A delivery robot hangs its wheel carriers on a fixed cross shaft. This part holds one end of the shaft above the chassis and also props the deck. 400 are needed a year.

Heights are from the chassis top; the datum line is the upright through the deck screw.

- Chassis: two 6.6 mm holes for M6 screws from below, 12 mm before and behind the line.
- Deck: underside at 151 mm, one 6.6 mm hole on the line, M6 from above.
- Shaft: 16 mm, level, crossing the line at 40 mm height. It must neither turn nor slide.
- Wheel carrier: its 24 mm bush flange runs beside the stand, 8.3 mm outboard of the line, and needs 0.3 mm of play.
- Load at the shaft: up to 530 N upward in a hard stop, and 154 N fore and aft at the motors' peak torque.
- Indoors, near wet floors.

The stand is a plain block between two plates, so flat 6061-T6 bar of 16 × 40 mm, sawn to 151 mm, needs no milling of its outside. Half the 16 mm thickness puts the outer face 8 mm from the line, which leaves the flange its 0.3 mm.

A reamed 16 mm bore crosses at 40 mm height, with 12 mm of metal before and behind it. Pressure from the shaft is only 530 / (16 × 16) = 2.1 MPa. An M6 thread from the front face meets the bore, so a set screw locks the shaft.

Two M6 threads underneath, 15 mm deep, stop 17 mm short of the bore. The fore-and-aft force tips the block with 154 × 40 = 6.2 N m. Over the screws' 24 mm that is about 260 N, and the upward load adds 265 N to each; together that is little for M6, even without the deck's help. One more M6 thread on top takes the deck.

CAD program (CadQuery, mm):

```python
"""Rocker stand. It holds the rockers' shaft and carries the deck."""

import cadquery as cq

LID_Z = 249
LID_T = 3
CHASSIS_T = 6
CHASSIS_Z = 84
CHASSIS_TOP = CHASSIS_Z + CHASSIS_T
DECK_T = 5
DECK_TOP = LID_Z - LID_T
DECK_Z = DECK_TOP - DECK_T
STANDOFF_L = DECK_Z - CHASSIS_TOP
STANDOFF_TAP = 15
ROCKER_Z = 130
BUSH_BORE = 16
STAND_W, STAND_T, STAND_SCREW = 40, 16, 12

stand = (
    cq.Workplane("XY")
    .box(STAND_T, STAND_W, STANDOFF_L, centered=(True, True, False))
    .faces(">X")
    .workplane(origin=(0, 0, ROCKER_Z - CHASSIS_TOP))
    .hole(BUSH_BORE)
    .faces("<Y")
    .workplane(origin=(0, 0, ROCKER_Z - CHASSIS_TOP))
    .hole(6, STAND_W / 2)
    .faces(">Z")
    .workplane(origin=(0, 0, 0))
    .hole(6, STANDOFF_TAP)
    .faces("<Z")
    .workplane(origin=(0, 0, 0))
    .pushPoints([(0, STAND_SCREW), (0, -STAND_SCREW)])
    .hole(6, STANDOFF_TAP)
)

result = stand
```
